60,000 a year: that's the number of cutting blades for a robotic mower with three of them on one disc.

Each swings freely on a 6 mm shoulder, 53.5 mm from the spindle, in a slot 1.1 mm high between the screw's head and the disc. The disc turns at 3,000 rpm. The three must sweep a circle at least 140 mm across, inside a guard whose inner radius is 85 mm. Swung fully inward, a blade must stay more than 16 mm from the spindle's axis.

They cut damp grass every day and hit twigs and small stones, and then have to swing back without damage to the disc. Owners replace them, so they should be cheap and stay sharp for weeks. The disc may turn either way.

The blade is a cheap wearing part, so I make it a plain rectangle of 35 x 18 mm, sheared from 0.6 mm strip with no scrap between blanks. Stainless 420 resists damp grass and hardens to 52 HRC. Both long edges are ground at 15°, so either can lead, whichever way the disc turns.

The hole is 6.3 mm, 0.3 mm over the shoulder, and lies 9 mm from one end. The other end reaches 26 mm from the pivot: the corners sweep a radius of 80 mm, 5 mm inside the guard. When a stone knocks the blade aside, one corner, 27.5 mm from the pivot, reaches 53.5 + 27.5 = 81 mm, which still leaves 4 mm. As the blade swings inward, those corners pass 26 mm from the spindle's axis, well over the 16 mm asked.

The blade weighs 2.4 g, with its centre about 62 mm from the spindle. At 3,000 rpm it pulls 0.0024 x 0.062 x 314² = 15 N. The steel beside the hole has 5.7 mm², so the stress is under 3 MPa. That light pull is enough to hold the blade out, yet lets it swing back from a stone.

CAD program (CadQuery, mm):

```python
"""Blade."""

import math
import cadquery as cq

BLADE, BLADE_EYE, BLADE_BEVEL = (35, 18, 0.6), (9, 6.3), 15  # the common razor blade for robotic mowers


def tan(degrees):
    return math.tan(math.radians(degrees))


(length, width, t), (eye, d) = BLADE, BLADE_EYE
ground = t / tan(BLADE_BEVEL)
blade = (
    cq.Workplane("YZ")
    .workplane(offset=-eye)
    .polyline([(-width / 2, 0), (width / 2, 0), (width / 2 - ground, t), (ground - width / 2, t)])
    .close()
    .extrude(length)
    .cut(cq.Workplane("XY").circle(d / 2).extrude(3 * t, both=True))
)

result = blade
```
